The arm of a rock breaker turns about a vertical post, held by two pins in horizontal lugs. Design the lug that stands out from the pedestal's front plate. Dimensions in mm, from the swing axis, x toward the pedestal.

- Its root meets the front plate's flat face at x = 230.
- It carries a ring of 120 outside and 40 long, in which the 90 pin sits.
- The post's back is a flat face, 280 wide, 140 from the axis. It must pass freely and be stopped squarely at 85 degrees to each side.
- A pin keeper is held by two M16 screws at x = 56, y = ±55. Only one of the three lugs in a machine needs it, but all are to be alike.
- Pin load: 175 kN in any horizontal direction.
- Quantity: 180 a year, outdoors in dust.

Because the post has to be stopped at 85 degrees, the lug's own flanks can do it. I draw each flank as the line on which the post's flat back lies at that angle, from x = 85 to the root, so the contact is flat and needs no extra block. Round the pin the nose has a radius of 120 mm, which leaves 20 mm to the post's back as it passes.

The lug is plasma-cut from 40 mm S355, as thick as the ring is long, and welded to the front plate. With the arm to one side, 175 kN acts 230 mm from the root, which is 321 mm wide: 40 kN·m / 688,000 mm³ = 58 MPa. Beside the ring's hole, 120 x 40 mm of plate carries a straight pull at 37 MPa.

The hole is 120.2 mm, so the ring slips in before welding. All lugs get the two M16 threads, so there is one piece to stock.

CAD program (build123d, mm):

```python
"""Swing lug. Its flanks are the swing's stops: the kingpost's back lies flat on them."""

import math
from typing import NamedTuple
from build123d import *

SWING_LIMIT = 85
LUG = 40
SLIP = 0.2  # a boss in its hole before welding; a torch-cut hole is dressed to this by hand
TOP_Z = 1170
FRONT_X = 230
NOSE_R = 120
SHOULDER_X = 85
THRUST = 5
TONGUE_Z = (455, 1015)
POST_BACK = 140
RING_D = 120


class Keeper(NamedTuple):
    """An axle holder: a flat bar that enters a slot in the pin."""

    name: str
    length: float
    width: float
    thick: float
    pitch: float
    bolt: int
    bolt_length: int
    slot: float


class Pin(NamedTuple):
    name: str
    d: float
    grip: float
    keeper: Keeper


LARGE_KEEPER = Keeper("Keeper", 150, 45, 10, 110, 16, 30, 12)
SWING_PIN = Pin("Swing pin", 90, TOP_Z - TONGUE_Z[1] + THRUST + LUG, LARGE_KEEPER)


def polar(r, degrees, centre=(0, 0)):
    return centre[0] + r * math.cos(math.radians(degrees)), centre[1] + r * math.sin(math.radians(degrees))


def bearing_of(a, b):
    return math.degrees(math.atan2(b[1] - a[1], b[0] - a[0]))


def tangent(a, b):
    """The heading of the edge from one (x, y, radius) to the next."""
    return bearing_of(a, b) + math.degrees(math.asin((a[2] - b[2]) / math.dist(a[:2], b[:2])))


def outline(*nodes, plane=Plane.XY):
    """A plate's outline, anticlockwise: corners (x, y), and rounds (x, y, radius) about their centres; a hollow one is negative."""
    nodes = [(*node, 0)[:3] for node in nodes]
    ahead = nodes[1:] + nodes[:1]
    headings = [tangent(a, b) for a, b in zip(nodes, ahead)]
    with BuildSketch(plane) as sketch:
        with BuildLine():
            for k, (node, following) in enumerate(zip(nodes, ahead)):
                r, coming, going = node[2], headings[k - 1], headings[k]
                if r:
                    turn = (going - coming) % 360 - (360 if r < 0 else 0)
                    ThreePointArc(*(polar(r, coming + turn * f - 90, node) for f in (0, 0.5, 1)))
                Line(polar(r, going - 90, node), polar(following[2], going - 90, following))
        make_face()
    return sketch.sketch


def holes(d, *places):
    """Holes through a plate."""
    with Locations(*places):
        Hole(d / 2)


def keeper_offset(pin):
    return pin.d / 2 - pin.keeper.slot + 0.5 + pin.keeper.width / 2


def keeper_holes(pin, centre, way):
    """The two tapped holes of a keeper, beside its pin."""
    middle = polar(keeper_offset(pin), way, centre)
    holes(pin.keeper.bolt, *(polar(pin.keeper.pitch / 2, way + side, middle) for side in (-90, 90)))


thick = LUG

with BuildPart() as part:
    limit = math.radians(SWING_LIMIT)
    flank = [(x, (POST_BACK + x * math.cos(limit)) / math.sin(limit)) for x in (SHOULDER_X, FRONT_X)]
    extrude(outline((0, 0, NOSE_R), *((x, -y) for x, y in flank), *reversed(flank)), thick)
    holes(RING_D + SLIP, (0, 0))
    if thick == LUG:
        keeper_holes(SWING_PIN, (0, 0), 0)

result = part.part
```
